Job: fasten a closed toothed belt to a sliding part without cutting the belt. The jaw sits inside the loop and presses the belt's back against a flat aluminium face.

Datum: the belt's centre line on that face; x along the belt, y across it, z into the loop.
- Belt: 6 mm wide, 2 mm pitch, backing 0.6 mm, teeth about 0.75 mm high.
- The face offers two M3 threads at x = ±7, y = 7.5. On the other side of the belt there is no room for screws.
- The belt's return run passes at z = 12.
- Pull: 55 N either way, reversing at every move. The belt must not creep.
- The belt must be able to be slipped in from the side.
- Each instrument has two axes with one jaw each, so 200 a year are needed.

Friction alone could creep under a reversing pull, so the teeth carry it. Eleven grooves at 2 mm pitch take 55 / 11 = 5 N a tooth. Each is 1.2 mm wide and 0.8 mm deep, a little deeper than a tooth is high. They are open at one edge, so the belt slips in from the side, and end 0.4 mm past its other edge.

The belt lies in a rebate 0.5 mm deep. Its 0.6 mm backing therefore stands 0.1 mm proud and is nipped when the jaw is screwed down; the strip beside the rebate then meets the face and limits the squeeze.

The piece is 24 x 14 x 4 mm, milled from 6061-T6, tumbled and anodised. At 4 mm it stays well clear of the return run. Two plain 3.4 mm holes take the screws beside the belt.

CAD program (CadQuery, mm):

```python
"""Belt jaw. Its grooves take eleven of the belt's teeth, and two screws nip the backing."""

import cadquery as cq

CLEARANCE = {2: 2.4, 2.5: 2.9, 3: 3.4, 4: 4.5, 5: 5.5}
BELT_PITCH = 2
BELT_WIDTH = 6
BELT_T = 0.6
JAW, JAW_SCREW, JAW_NIP, TOOTH = (24, 14, 4), 7.5, 0.1, (1.2, 0.8)
GROOVE_END = BELT_WIDTH / 2 + 0.4

edge = -BELT_WIDTH / 2 - 0.5
jaw = cq.Workplane("XY", origin=(0, edge, 0)).box(*JAW, centered=(True, False, False))
jaw = jaw.cut(
    cq.Workplane("XY").box(JAW[0], -2 * edge, BELT_T - JAW_NIP, centered=(True, True, False))
)
grooves = (
    cq.Workplane("XY", origin=(0, edge, BELT_T - JAW_NIP))
    .rarray(BELT_PITCH, 1, 11, 1)
    .slot2D(2 * (GROOVE_END - edge), TOOTH[0], 90)
    .extrude(TOOTH[1])
)
screw_holes = (
    cq.Workplane("XY")
    .pushPoints([(-7, JAW_SCREW), (7, JAW_SCREW)])
    .circle(CLEARANCE[3] / 2)
    .extrude(JAW[2])
)

result = jaw.cut(grooves).cut(screw_holes)
```
